- The last member of a telescopic arm; it carries a gripper down into a mould. One per robot, 150 a year.
- Datum: its lower end, on the centreline. z is up.
- Head plate: on the rear face, top edge at z = 1,190. Six M5 at x = ±14, z = 1,013, 1,055, 1,097; 6 mm dowels at z = 1,034 and 1,076.
- Gripper foot: a plug 36 mm wide, 37.7 mm deep and 40 mm high, held from the front by M6 at z = 10 and 30.
- Drag chain: on the left, two M4 at z = 1,038, 15 mm ahead of centre and 5 mm behind.
- Switch flag: on the right, M4 at z = 221 and 291, 12 mm behind centre.
- Top cap: needs 20 mm above the head plate and one M4 from the right.
- Three 6 mm hoses and leads run inside from z = 955 to z = 70.
- Load: 40 N m at the head plate. Its weight counts double on the lift motor.

Weight comes first here, since the motor feels each kilogram twice. The load itself is slight: 40,000 · 25 / 286,000 ≈ 3.5 MPa sideways.

A hollow extrusion in 6063-T6, 50 x 50 mm, does it with about 2.9 kg over 1,210 mm. Steel of the same section would weigh some 8.5 kg.

Three walls are 4 mm, which gives the M4 screws of chain and flag more than five turns. The rear wall is 8 mm, because the head plate's M5 threads and dowels carry the whole arm. The hollow that remains, 42 x 38 mm, takes the gripper's plug and leaves the hoses a free way down.

Hoses and leads enter and leave on the left through two 24 mm holes, large enough for a rubber grommet and the bundle.

No rail sits on this profile, so no face needs milling. It is sawn, then drilled, reamed and tapped in a jig.

CAD program (build123d, mm):

```python
"""Runner second stage. Here z = 0 lies 255 above its lower end, which is the brief's datum."""

import math
from dataclasses import dataclass, replace
from build123d import *

RIGHT, LEFT, BACK, FRONT, UP, DOWN = (Vector(v) for v in ((1, 0, 0), (-1, 0, 0), (0, 1, 0), (0, -1, 0), (0, 0, 1), (0, 0, -1)))
PITCH = {3: 0.5, 4: 0.7, 5: 0.8, 6: 1, 8: 1.25, 10: 1.5, 12: 1.75, 16: 2}
CLEARANCE = {3: 3.4, 4: 4.5, 5: 5.5, 6: 6.6, 8: 9, 10: 11, 12: 13.5, 16: 17.5}
WIDE_CLEARANCE = {5: 5.8, 6: 7}
COUNTERBORE = {4: 8, 5: 9.5, 6: 11, 8: 14.5, 10: 17.5, 12: 20}
SCREW_LENGTHS = (6, 8, 10, 12, 16, 20, 25, 30, 35, 40, 45, 50, 55, 60, 65, 70, 80, 90, 100, 110, 120, 130, 140)
LOCK_NUT = {3: (5.5, 2.4, 4), 4: (7, 3.2, 5), 5: (8, 4.7, 6.2)}  # ISO 10511: flats, hexagon's height, height
COVER_SHEET = 1.52
DOWEL_PRESS = 0.02
COLLAR_RECESS = (3, 2.2)
KICK_HOME = -15
KICK_RUN_OUT = 10
LIFT_RUN_OUT = 5
FLAG = (100, 12, 6.5)
BUMPER = 25
DECK_THICK = 16
SADDLE_TOP = 100
STAGE_LENGTH, STAGE_OVERRUN = 1132, SADDLE_TOP + BUMPER + LIFT_RUN_OUT
HEAD_PITCH = 42
FRONT_ANCHOR = 155
BELT_BACK = 2.2
PULLEY_D = 49.6
PULLEY_WIDTH = 19
PULLEY_FLANGE = (54, 2)
PULLEY_GAP = 3
PULLEY_PLATE = (12, 46, 85, 25)  # thick, wide, long, pin from its end
TOP_CAP_SPIGOT = 20
WINDOW, HOSE_HOLE, HOSE_IN_Z, HOSE_OUT = (28, 80, 785), 24, 700, 70
ARM_COVER_Z = (640, 860)


@dataclass(frozen=True)
class Guide:
    """A profile rail and its ball block."""
    size: int
    names: tuple  # of the rail and the block
    rail: tuple  # width, height
    rail_screw: tuple  # thread, counterbore's depth
    block: tuple  # length, width, height over the rail's foot
    block_screw: tuple  # thread, pitch along, pitch across, depth
    grams: tuple  # a metre of rail, a block
    pitch: int = 60  # of the rail's holes


@dataclass(frozen=True)
class Gearing:
    """A frame size of servo motor and planetary reducer, with the pinion and rack that go with it."""
    size: int
    pilot: float
    bolts: tuple  # thread, circle
    shaft: tuple  # diameter, collar's end, pinion's length, centre thread
    key: tuple  # DIN 6885: width, keyway's depth in the hub
    length: float
    motor_face: tuple  # pilot, bolt circle, thread, shaft
    module: float
    teeth: int
    face: float
    hub: float
    rack: tuple  # face, height, screw

    @property
    def radius(self):
        return self.module * self.teeth / 2


@dataclass(frozen=True)
class Servo:
    joint: str
    gearing: Gearing
    watts: int
    torque: float
    ratio: int
    length: float
    grams: int
    speed: float
    brake: float = 0  # N m


@dataclass(frozen=True)
class Link:
    """A size of drag chain."""
    name: str
    width: float
    height: float
    side: float
    screw: int
    grams: int


GUIDE_20 = Guide(20, ("EGR20", "EGH20CA"), (20, 15.5), (5, 8.5), (69, 42, 28), (5, 32, 32, 7), (2080, 240))
GUIDE_15 = Guide(15, ("EGR15U", "EGH15CA"), (15, 12.5), (4, 5.3), (57, 34, 24), (4, 26, 26, 6), (1250, 150))
LARGE = Gearing(80, 60, (6, 70), (20, 4, 36, 6), (6, 2.8), 100, (70, 90, 5, 19), 2, 24, 20, 32, (24, 24, 6))
SMALL = Gearing(60, 40, (5, 52), (14, 5, 31, 5), (5, 2.3), 80, (50, 70, 4, 14), 1.5, 30, 15, 26, (20, 17, 5))
END_WASHER = 4
PRODUCT_KICK = Servo("product kick", SMALL, 400, 1.27, 8, 99, 1200, 800)
RUNNER_KICK = Servo("runner kick", SMALL, 200, 0.64, 8, 80, 820, 800)
PRODUCT_LIFT = Servo("product lift", LARGE, 750, 2.4, 8, 148, 3100, 1350, 3.8)
RUNNER_LIFT = Servo("runner lift", SMALL, 400, 1.27, 7, 136, 1700, 1350, 1.6)
NARROW_LINK = Link("Narrow", 58, 28, 5, 4, 36)
LINK_PAD = 2
LINK_HOLES = 24
LIFT_CHAIN_RADIUS = 75
LIFT_CHAIN_END_Z = 807


@dataclass(frozen=True)
class Arm:
    """One slide with its two-stage telescope. From the front: second stage, head plate, first stage, saddle."""
    name: str
    y: float
    stroke: float  # of the first stage; the tool goes twice as far
    guide: Guide
    kick: Servo
    lift: Servo
    first: tuple  # width, depth, wall
    second: tuple  # width, depth, wall, rear wall
    head: float
    foot_z: float
    rack_y: float  # the rack's back
    deck: tuple  # left, right, front, rear
    gusset_x: float
    notch_y: float
    kick_chain_x: float
    lift_chain: tuple  # y, links
    kick_stroke: float
    switch_y: float
    cap: float  # thickness of the first stage's end caps

    kick_end = property(lambda a: KICK_HOME + a.kick_stroke + KICK_RUN_OUT)
    top = property(lambda a: a.stroke + STAGE_OVERRUN)
    bottom = property(lambda a: a.top - STAGE_LENGTH)
    head_y = property(lambda a: a.second[1] / 2 + a.head)
    stage_y = property(lambda a: a.head_y + a.guide.block[2] + a.first[1] / 2)
    saddle_y = property(lambda a: 2 * a.stage_y - a.head_y)
    saddle_foot = property(lambda a: a.bottom + BUMPER + LIFT_RUN_OUT)
    belt_x = property(lambda a: -a.first[0] / 2 - PULLEY_PLATE[0] - PULLEY_GAP - (PULLEY_WIDTH + PULLEY_FLANGE[1]) / 2)
    post = property(lambda a: a.stage_y - a.head_y - PULLEY_D / 2 - BELT_BACK)
    reducer_x = property(lambda a: a.first[0] / 2 + 2 + END_WASHER + sum(a.lift.gearing.shaft[1:3]))
    pinion_y = property(lambda a: a.rack_y - a.lift.gearing.rack[1] + a.lift.gearing.module - a.lift.gearing.radius)
    chain_x = property(lambda a: -a.second[0] / 2 - LINK_PAD - NARROW_LINK.height / 2)
    notch_x = property(lambda a: a.chain_x - 2 * LIFT_CHAIN_RADIUS - LINK_PAD - NARROW_LINK.height / 2)


PRODUCT = Arm("Product", -470, 800, GUIDE_20, PRODUCT_KICK, PRODUCT_LIFT, (90, 70, 8), (70, 60, 4.5, 10), 12, -198, 120, (-362, 195, -40, 210), -135, 56, -496, (0, 22), 1150, -6, 22)
RUNNER = Arm("Runner", -200, 825, GUIDE_15, RUNNER_KICK, RUNNER_LIFT, (70, 50, 6), (50, 50, 4, 8), 10, -255, 95, (-450, 250, -25, 200), -95, 40, -406, (-5, 23), 1160, 12, 12)
DECK_Z = GUIDE_20.block[2]


def frame(origin, z, x=None):
    return Plane(origin, x_dir=x, z_dir=z).location


def front_plane(y):
    """Sketches in x and z, and extrudes to the front."""
    return Plane.XZ.offset(-y)


def about(size, middle=0):
    return middle - size / 2, middle + size / 2


def spaced(count, pitch, middle=0):
    return [middle + (k - (count - 1) / 2) * pitch for k in range(count)]


def drill(points, way, d, depth):
    """Holes from points on a face that looks along way."""
    with Locations(*(frame(p, way) for p in points)):
        Cylinder(d / 2, depth, align=(Align.CENTER, Align.CENTER, Align.MAX), mode=Mode.SUBTRACT)


def tap(points, way, m, depth, through=False, pitch=None):
    """A blind thread has three pitches of core hole under it."""
    pitch = pitch or PITCH[m]
    drill(points, way, m, depth)
    if not through:
        drill(points, way, round(m - pitch + 0.01, 1), depth + 3 * pitch)


def outline(plane, corners, holes=()):
    """A sketch through corners (u, v) or (u, v, radius)."""
    with BuildSketch() as sketch:
        for ring, mode in ((corners, Mode.ADD), *((h, Mode.SUBTRACT) for h in holes)):
            flat = [c[:2] for c in ring]
            turning = sum(a[0] * b[1] - a[1] * b[0] for a, b in zip(flat, flat[1:] + flat[:1]))
            Polygon(*(flat if turning > 0 else flat[::-1]), align=None, mode=mode)
            for u, v, radius in (c for c in ring if len(c) > 2):
                fillet(sketch.vertices().sort_by_distance((u, v, 0))[0], radius)
    return plane * sketch.sketch


def prism(plane, corners, amount, mode=Mode.ADD, holes=()):
    extrude(outline(plane, corners, holes), amount, dir=plane.z_dir, mode=mode)


def oblong(u, v, radius=None):
    return [(a, b, radius) if radius else (a, b) for a, b in ((u[0], v[0]), (u[1], v[0]), (u[1], v[1]), (u[0], v[1]))]


def slots(plane, centres, length, width, amount, angle=0, mode=Mode.SUBTRACT):
    with BuildSketch(plane) as sketch:
        with Locations(*centres):
            SlotOverall(length, width, rotation=angle)
    extrude(sketch.sketch, amount, dir=plane.z_dir, mode=mode)


@dataclass(frozen=True)
class Bolts:
    """A screwed joint: points on its face, and the way that the heads look."""
    m: int
    way: Vector
    points: list
    grip: float
    reach: float  # thread that the screws may use
    sunk: float = 0
    head: str = "Cap"
    wall: float = 0  # tapped right through a wall so thick
    nut: bool = False  # the wall is too thin for a thread, and has a lock nut behind it
    wide: bool = False  # ISO 273 coarse holes, for a long row

    @property
    def length(self):
        if self.nut:
            return min(n for n in SCREW_LENGTHS if n >= self.grip + self.wall + LOCK_NUT[self.m][2] + PITCH[self.m])
        return max(n for n in SCREW_LENGTHS if n <= self.grip - self.sunk + self.reach + 1e-6)

    @property
    def depth(self):
        return self.wall or math.ceil(self.length - self.grip + self.sunk + 2 * PITCH[self.m])

    def lifted(self, distance):
        return [Vector(p) + self.way * distance for p in self.points]

    def over(self, layer):
        return replace(self, points=self.lifted(-layer), grip=self.grip + layer)

    def at(self, *places):
        way = (places[0] * Pos(self.way)).position - places[0].position
        return replace(self, way=way, points=[(place * Pos(p)).position for place in places for p in self.points])

    def clear(self):
        drill(self.lifted(self.grip), self.way, (WIDE_CLEARANCE if self.wide else CLEARANCE)[self.m], self.grip)
        if self.sunk:
            drill(self.lifted(self.grip), self.way, COUNTERBORE[self.m], self.sunk)

    def tap(self):
        if self.nut:
            drill(self.points, self.way, CLEARANCE[self.m], self.wall)
        else:
            tap(self.points, self.way, self.m, self.depth, through=bool(self.wall))

    def threads(self):
        return [{"male": False, "d": self.m, "pitch": PITCH[self.m], "from": a, "to": b} for a, b in zip(self.lifted(0), self.lifted(-self.depth))]


@dataclass(frozen=True)
class Dowels:
    """A round pin that locates a joint and a diamond pin that clocks it: points on its face, and the way that the second piece comes from."""
    d: int
    length: int
    way: Vector
    points: list
    recessed: int = 1  # the side that takes the diamond pin's collar

    def at(self, *places):
        return replace(self, points=[(place * Pos(p)).position for place in places for p in self.points])

    def ream(self, side, depth):
        """side: 1 in the piece that comes on, -1 in the one that holds the pins."""
        drill(self.points, self.way * -side, self.d - DOWEL_PRESS * (side < 0), depth)
        if side == self.recessed:
            drill(self.points[1::2], self.way * -side, self.d + COLLAR_RECESS[0], COLLAR_RECESS[1])


def link_bolts(link, end, reach=8, wall=0, extra=0, nut=False):
    """end: -1 for the bracket with pins, 1 for the one with holes."""
    points = [(end * LINK_HOLES, y, -link.height / 2 - LINK_PAD - extra) for y in about(link.width - 38)]
    return Bolts(link.screw, UP, points, LINK_PAD + 2 + extra, reach, head="Button", wall=wall, nut=nut)


def flag_bolts(height, wall):
    """The arms' flags are thin, and take button heads."""
    sunk, head = (2.5, "Button") if height == FLAG[2] else (4.5, "Cap")
    return Bolts(4, UP, [(x, 0, 0) for x in about(70)], height, wall + 1 if wall else 7, sunk, head, wall)


DECK_MIDDLE = DECK_Z + DECK_THICK / 2


def arm_flag(arm):
    """On the second stage itself, so that the switch lets go as soon as that has sunk by 15, whatever its belt does."""
    return frame((arm.second[0] / 2, arm.switch_y, DECK_MIDDLE + 15 - FLAG[0] / 2), RIGHT, UP)


def lift_chain_end(arm):
    return frame((arm.chain_x, arm.lift_chain[0], LIFT_CHAIN_END_Z), LEFT, DOWN)


ARM_COVER_BOLTS = Bolts(4, FRONT, [(-25, -PRODUCT.second[1] / 2, z) for z in spaced(3, 85, sum(ARM_COVER_Z) / 2)], COVER_SHEET, 7, head="Button", wall=PRODUCT.second[2])


def head_bolts(arm):
    wall = arm.second[3]
    return Bolts(5, BACK, [(x, arm.second[1] / 2, z) for x in about(arm.second[0] - 22) for z in spaced(3, HEAD_PITCH, arm.top - FRONT_ANCHOR)], arm.head, wall + 2, 5.5, wall=wall)


def head_dowels(arm):
    return Dowels(6, 16, FRONT, [(0, arm.second[1] / 2, z) for z in about(HEAD_PITCH, arm.top - FRONT_ANCHOR)], recessed=-1)


def plug_bolts(arm):
    return Bolts(6, FRONT, [(0, arm.second[2] - arm.second[1] / 2, arm.foot_z + z) for z in (10, 30)], arm.second[2], 12)


def top_cap_bolt(arm):
    return Bolts(4, RIGHT, [(arm.second[0] / 2 - arm.second[2] - 0.3, 0, arm.top - TOP_CAP_SPIGOT / 2)], arm.second[2] + 0.3, 8, head="Button", wall=8)


def second_void(arm, play=0):
    width, depth, wall, rear = arm.second
    return about(width - 2 * (wall + play)), (wall + play - depth / 2, depth / 2 - rear - play)


def second_section(arm):
    return oblong(about(arm.second[0]), about(arm.second[1]), 4), [oblong(*second_void(arm), 2)]


def lift_chain_bolts(arm):
    return link_bolts(NARROW_LINK, 1, arm.second[2] + 2, arm.second[2]).at(lift_chain_end(arm))


def hose_holes(arm):
    return [frame((-arm.second[0] / 2, sum(second_void(arm)[1]) / 2, z), LEFT) for z in (HOSE_IN_Z, arm.foot_z + HOSE_OUT)]


arm = RUNNER

(shape, voids), (_, depth, wall, _) = second_section(arm), arm.second
with BuildPart() as part:
    prism(Plane.XY.offset(arm.foot_z), shape, arm.top - arm.foot_z, holes=voids)
    for bolts in (head_bolts(arm), lift_chain_bolts(arm), flag_bolts(FLAG[2], wall).at(arm_flag(arm)), *([ARM_COVER_BOLTS] if arm is PRODUCT else [])):
        bolts.tap()
    head_dowels(arm).ream(1, arm.second[3])
    plug_bolts(arm).clear()
    top_cap_bolt(arm).clear()
    drill([place.position for place in hose_holes(arm)], LEFT, HOSE_HOLE, wall)
    if arm is PRODUCT:
        slots(front_plane(wall - depth / 2), [(0, WINDOW[2])], WINDOW[1], WINDOW[0], wall, 90)

result = part.part
```
